Three posts carry the drive plate of an indexing table above its base. One design serves all three places.

- The plate's underside is 68 mm above the base's floor.
- Base and plate each have a locating bore for every post, 12 mm across and 3.5 mm deep, with a 0.5 mm chamfer at its mouth.
- An M8 screw comes through the middle of each bore. It stands 14 mm out of the base's floor, or 13 mm out of the plate's underside.
- The plate carries a gear motor and a crank, whose rollers have only 0.1 mm of play a side in an indexing wheel. Take the full roller force, 0.62 kN sideways, on one post's head.
- The wheel, 244 mm in diameter, turns 26 to 38 mm above the floor. The nearest post's axis is 131.5 mm from the wheel's.
- For service the plate lifts off and the posts stay.
- The space is covered, but greasy.
- Yearly need: 600.

These posts set the drive's height and place, and must hardly bend. Each is a plain round piece, so I turn it from free-cutting steel and blacken it.

The body is 16 mm across and 68 mm long between its shoulders. With both ends held square, 620 N moves the head by 620 x 68³ / (12 x 210,000 x 3,217) = 0.024 mm, well inside the rollers' play. The bending at each end is 620 x 34 = 21 N m, or 56 N/mm² in the ring round the thread. A 20 mm post would strike the wheel; this one passes it with 1.5 mm to spare.

A spigot of 11.98 mm at each end locates the post. It is 3 mm long in a 3.5 mm seat, so its end stays clear of the bottom. The chamfer left in the shoulder's corner is 0.2 mm at most, at both ends. One of 0.5 mm, like the rims', would fill the seat's own 0.5 mm chamfer to within 0.01 mm a side, and a normal error in either would hold the post up; 0.2 mm leaves 0.31 mm a side, so the shoulder seats. Each end has an M8 thread 20 mm deep. With separate screws above and below, the plate comes off without disturbing the posts.

CAD program (OpenSCAD, mm):

```openscad
// Motor post.

$fn = 96;

SLIP = 0.02;
EDGE = 0.5;  // chamfer of a turned rim
CORNER = 0.2;  // at most, in a shoulder's corner: it must clear the seat's 0.5 chamfer
FLOOR = 20;
PLATE_Z = 88;
POST_D = 16;
POST_SPIGOT = 12;
POST_SPIGOT_L = 3;
POST_THREAD = 8;
POST_PITCH = 1.25;
POST_THREAD_L = 20;
eps = 0.01;

h = PLATE_Z - FLOOR;

module bore(d, depth) {
    translate([0, 0, -depth])
        cylinder(d = d, h = depth + eps);
}

// A blind hole that ends in the drill's point.
module drill(d, depth) {
    rotate_extrude()
        polygon([
            [0, eps],
            [0, -depth - d / 2 / tan(59)],
            [d / 2, -depth],
            [d / 2, eps]
        ]);
}

module tap(d, depth, pitch) {
    bore(d, depth);
    drill(round((d - pitch + 0.01) * 10) / 10, depth + 3 * pitch);
}

// Half section from the middle of the post to its upper end.
module half_section() {
    r = POST_D / 2;
    spigot_r = (POST_SPIGOT - SLIP) / 2;
    top = h / 2 + POST_SPIGOT_L;

    polygon([
        [0, -eps],
        [r, -eps],
        [r, h / 2 - EDGE],
        [r - EDGE, h / 2],
        [spigot_r + CORNER, h / 2],  // chamfer in the corner of the shoulder
        [spigot_r, h / 2 + CORNER],
        [spigot_r, top - EDGE],
        [spigot_r - EDGE, top],
        [0, top]
    ]);
}

difference() {
    translate([0, 0, h / 2])
        rotate_extrude()
            union() {
                half_section();
                mirror([0, 1]) half_section();
            }

    translate([0, 0, -POST_SPIGOT_L])
        rotate([180, 0, 0])
            tap(POST_THREAD, POST_THREAD_L, POST_PITCH);
    translate([0, 0, h + POST_SPIGOT_L])
        tap(POST_THREAD, POST_THREAD_L, POST_PITCH);
}
```
